- Lifts one corner of a quadcopter, turning anticlockwise seen from above.
- Thrust wanted: 25 N at 17,500 rpm, from about 0.35 N m.
- Datum: the flat seat under the hub, 14 mm across, with shallow grooves that drive it.
- Shaft: 4.992 mm pilot up to 5 mm above the seat, then M5 thread; it ends at 17.6 mm.
- A lock nut 7.1 mm high, with an 11.8 mm flange, clamps the hub from above.
- Radius at most 127 mm. The arm's surface lies 33 mm below the seat.
- Blades often hit grass and twigs, and are replaced by untrained users.
- 10,000 a year.

Polycarbonate is tough enough to survive light strikes, and moulding makes twisted blades cheaply at this number. The diameter is 196 mm, so the tips move at 180 m/s, well below the speed of sound.

Three blades carry 8.3 N each. They thin from 3.8 mm near the hub to 1.3 mm at the tip, where weight would pull hardest. A blade of about 2.8 g pulls with some 410 N, or 10 MPa at 12 mm radius. Bending by lift comes on top, so the blades must be spun to test. Roots blend into the hub with a 1.5 mm radius.

The hub is 15.6 mm across and 10 mm high, which leaves the whole nut on the thread. Six holes from below core it, with walls of about 1.5 mm toward the bore and the outside, so it cools more evenly. The holes have 1° of draft, but the hub's outside is straight. Narrowing upward by 1°, it would lock by up to 0.1 mm under the blades, where the lower half of the mould shapes it; leaning 1° each way, it would leave a step of some 0.2 mm at the blades' edges, in the root radii. With the parting running from blade edge to blade edge, each half shapes at most some 8 mm of the wall, and polycarbonate shrinks by about 0.6%, or 0.05 mm at this radius, so a mould polished along the draw lets it go. The 5 mm bore is reamed after moulding, because it centres the propeller.

The propellers of the two clockwise corners fit the same shaft, and without a mark only the twist would tell them apart. If a user swaps them, they push down and the quadcopter flips at take-off. So each blade has "CCW" and an arrow on top near its root, 3 mm high and raised by 0.2 mm. The designer of the clockwise propeller is asked for "CW" and an arrow of the same size. A mark doesn't stop a swap: the user must still match the arrow to the corner, so the instructions must show which way each one turns.

The model, in build123d:

```python
"""Propeller CCW."""

import math
from build123d import *

PROP_D, BLADES, HUB_D, HUB_H, CORE_DRAFT, PROP_BORE = 196, 3, 15.6, 10, 1, 5  # reamed H7, for a standard M5 shaft
CORE_D, CORE_PCD, CORE_DEPTH, CORES = 2.2, 10.2, 7.5, 6  # the hub is cored from below
BLADE_EDGE = 0.9
CAMBER, EDGE_ROUND, ROOT_R = 0.05, 1.3, 1.5
MARK_H, MARK_RISE, MARK_AT = 3, 0.2, (18, -2)  # letters that tell the hand
ARROW = [(17.5, 1), (18.5, 1), (18.5, 2.5), (19.5, 2.5), (18, 4), (16.5, 2.5), (17.5, 2.5)]  # points the way the blade moves
BLADE_ROWS = [(4, 4.3, -4.7, 3.8, 4.6, 5), (12, 6.7, -6.9, 6.4, 4.7, 3.8), (20, 8.6, -8.8, 8.1, 4.8, 3.1), (30, 9.1, -9.4, 7.8, 5, 2.4),
              (45, 9.1, -9.2, 6.2, 5.2, 2), (60, 8.3, -8.1, 4.7, 5, 1.7), (75, 6.7, -6.4, 3.2, 4.6, 1.5), (87, 4.8, -4.5, 2.1, 4.2, 1.4),
              (94, 3.2, -3.4, 1.4, 3.9, 1.3), (PROP_D / 2, 0.4, -3, 0.7, 3.6, 1.3)]
AIRFOIL = [(0, 0), (0.1, 0.7), (0.33, 1), (0.6, 0.9), (0.85, 0.55), (1, 0)]  # along the chord, share of the thickness
UP = (Align.CENTER, Align.CENTER, Align.MIN)


def blade_line(row, hand, side):
    """Points from the leading to the trailing edge on a blade's upper (1), middle (0) or lower (-1) surface."""
    radius, lead, trail, rise, height, thick = row
    return [Vector(radius, hand * (lead + s * (trail - lead)),
                   height + rise * (0.5 - s) + 4 * s * (1 - s) * CAMBER * (lead - trail) + side * (BLADE_EDGE + share * (thick - BLADE_EDGE)) / 2)
            for s, share in AIRFOIL]


def blade_section(row, hand):
    along = [s for s, _ in AIRFOIL]
    upper = Edge.make_spline(blade_line(row, hand, 1), parameters=along)
    lower = Edge.make_spline(blade_line(row, hand, -1)[::-1], parameters=[1 - s for s in along[::-1]])
    tail, nose = [Edge.make_spline([a @ 1, b @ 0], [(a % 1) * EDGE_ROUND, (b % 0) * EDGE_ROUND], parameters=[0, 1], scale=False)
                  for a, b in ((upper, lower), (lower, upper))]
    return Face(Wire([upper, tail, lower, nose]))


hand = 1

with BuildPart() as blade:
    loft([blade_section(row, hand) for row in BLADE_ROWS])
with BuildPart() as mark:  # its top follows the blade's upper surface
    with BuildSketch():
        with Locations(MARK_AT):
            Text("CCW", font_size=1.4 * MARK_H)  # capitals are about 0.7 of the font's size
        Polygon(*ARROW, align=None)
    extrude(amount=HUB_H)
    add(Pos(0, 0, MARK_RISE) * blade.part, mode=Mode.INTERSECT)
draft = math.tan(math.radians(CORE_DRAFT))
with BuildPart() as propeller:
    Cylinder(HUB_D / 2, HUB_H, align=UP, rotation=(0, 0, 180 / BLADES))  # straight, as both halves of the mould shape it
    with PolarLocations(0, BLADES):
        add(blade.part)
    hub = propeller.faces().filter_by(GeomType.CYLINDER)[0]
    fillet([edge for root in hub.inner_wires() for edge in root.edges()], ROOT_R)
    with PolarLocations(0, BLADES):
        add(mark.part)
    Hole(PROP_BORE / 2)
    with PolarLocations(CORE_PCD / 2, CORES, start_angle=180 / CORES):
        Cone(CORE_D / 2, CORE_D / 2 - CORE_DEPTH * draft, CORE_DEPTH, align=UP, mode=Mode.SUBTRACT)

result = propeller.part
```
